- Closes a drive wheel's greased reducer and holds the larger wheel bearing.
- Datum: middle of the tread, x toward the motor; the hub ends at x = 40.
- Hub bore 194 mm. A ring gear in it offers its face at x = 5, with six M8 screw passages on a 172 mm circle from 0° and an 8 mm dowel at 270° that stands out 6 mm.
- Bearing: 110 × 140 × 16 mm, from x = 16.2 to 32.2; this part turns with its outer ring.
- Shaft seal: 110 × 125 × 7 mm, ending at x = 40.
- A fixed plate inside is 140 mm across up to x = 15.
- Loads: 9.8 kN radial in a corner one way; 2.4 kN axial, away from the motor, in a corner the other way.
- Grease must be refillable; nothing may stand out beyond x = 40 except a low plug. Up to 60 K warmer than the room.
- 300 a year.

The bearing's outer ring turns against its load, so it needs a lasting press fit. In aluminium the seat would grow 140 × 11×10⁻⁶ × 60 = 0.09 mm away from it, more than the 0.03 mm interference. Steel grows with the ring, so I take C45, turned from thick tube and zinc plated.

Spigot, bearing seat and seal seat are cut in one chucking and share one axis. The seat ends in a step at x = 32.2, which takes the side load away from the motor. A 160 mm recess clears the fixed plate.

An O-ring of 3 mm cord sits in a groove 2.3 mm deep to the hub's wall, a squeeze of about 0.7 mm. Counterbores 9.5 mm deep sink the M8 heads, each with a 1 mm sealing washer. The M10 × 1 filler hole lies at 30°, between two screws, and opens into the recess.

The model, in CadQuery:

```python
"""Hub cover. Its z is the brief's x: along the axle from the middle of the tread, toward the motor."""

import math
import cadquery as cq

SLIP = 0.04  # play of the dowel, added to its hole
TIGHT = 0.03  # interference of a press fit
END_PLAY = 0.2  # of the wheel
LEAD_IN = 0.3  # chamfer at the mouth of a reamed hole
POINT = 140  # drill point
CLEARANCE = 9.0  # M8
COUNTERBORE = 14.5


def polar(radius, angle):
    return radius * math.cos(math.radians(angle)), radius * math.sin(math.radians(angle))


WHEEL_W = 80
RIGHT_BEARING_X = 16
HUB_D, HUB_BORE, SIDE = 214, 194, WHEEL_W / 2
RING_2_END = 5
HUB_PCD, HUB_HEAD, SCREW_SEAL_T = 172, 8.5, 1
HUB_DOWEL = polar(HUB_PCD / 2, 270)
DOWEL_D, DOWEL_DEPTH = 8 + SLIP, 9
FILLER = polar(79, 30)
FILLER_D, FILLER_PITCH, FILLER_DEPTH = 10, 1, SIDE - RIGHT_BEARING_X - 2
COVER_RECESS_D, COVER_SEAL_D = 160, 125
COVER_SEAT_D, COVER_STEP = 140 - TIGHT, RIGHT_BEARING_X + 16 + END_PLAY  # N7 in steel, which grows with the ring
COVER_GROOVE = (189.4, 24, 28)  # O-ring 189 x 3
HUB_COVER = [(COVER_RECESS_D, RING_2_END, 0.3), (HUB_BORE - 0.06, RING_2_END, 1), (HUB_BORE - 0.06, SIDE, 1), (COVER_SEAL_D, SIDE, 0.5),
             (COVER_SEAL_D, COVER_STEP), (COVER_SEAT_D, COVER_STEP), (COVER_SEAT_D, RIGHT_BEARING_X, 0.8), (COVER_RECESS_D, RIGHT_BEARING_X)]


def turned(section):
    """Revolves corners given as diameter, z and, where there is one, chamfer."""
    corners = [cq.Vector(d / 2, z) for d, z, *_ in section]
    points = []
    for i, (_, _, *edge) in enumerate(section):
        corner = corners[i]
        if edge:
            for other in (corners[i - 1], corners[(i + 1) % len(corners)]):
                points.append((corner + (other - corner).normalized() * edge[0]).toTuple()[:2])
        else:
            points.append(corner.toTuple()[:2])
    return cq.Workplane("XZ").polyline(points).close().revolve(360, (0, 0, 0), (0, 1, 0))


def blind_hole(wall, core, core_depth):
    """A hole from z = 0 downward, with the drilled core under its wall."""
    depth = wall[-1][1]
    tip = -core_depth - core / 2 / math.tan(math.radians(POINT / 2))
    return turned([(0, 0), *wall, (core, depth), (core, -core_depth), (0, tip)])


cover = turned(HUB_COVER)

groove_d, groove_start, groove_end = COVER_GROOVE
cover = cover.cut(turned([(groove_d, groove_start), (HUB_D, groove_start), (HUB_D, groove_end), (groove_d, groove_end)]))

cover = (
    cover.copyWorkplane(cq.Workplane("XY", origin=(0, 0, SIDE)))
    .polarArray(HUB_PCD / 2, 0, 360, 6)
    .cboreHole(CLEARANCE, COUNTERBORE, HUB_HEAD + SCREW_SEAL_T)
)

# a thread is plain, at its major diameter
filler = blind_hole([(FILLER_D, 0), (FILLER_D, -FILLER_DEPTH)], FILLER_D - FILLER_PITCH, FILLER_DEPTH + 3 * FILLER_PITCH)
cover = cover.cut(filler.translate((*FILLER, SIDE)))

dowel = blind_hole(
    [(DOWEL_D + 2 * LEAD_IN, 0), (DOWEL_D, -LEAD_IN), (DOWEL_D, -DOWEL_DEPTH)],
    round(DOWEL_D - 0.2, 1),
    DOWEL_DEPTH + 1,
)
cover = cover.cut(dowel.rotate((0, 0, 0), (1, 0, 0), 180).translate((*HUB_DOWEL, RING_2_END)))

result = cover
```
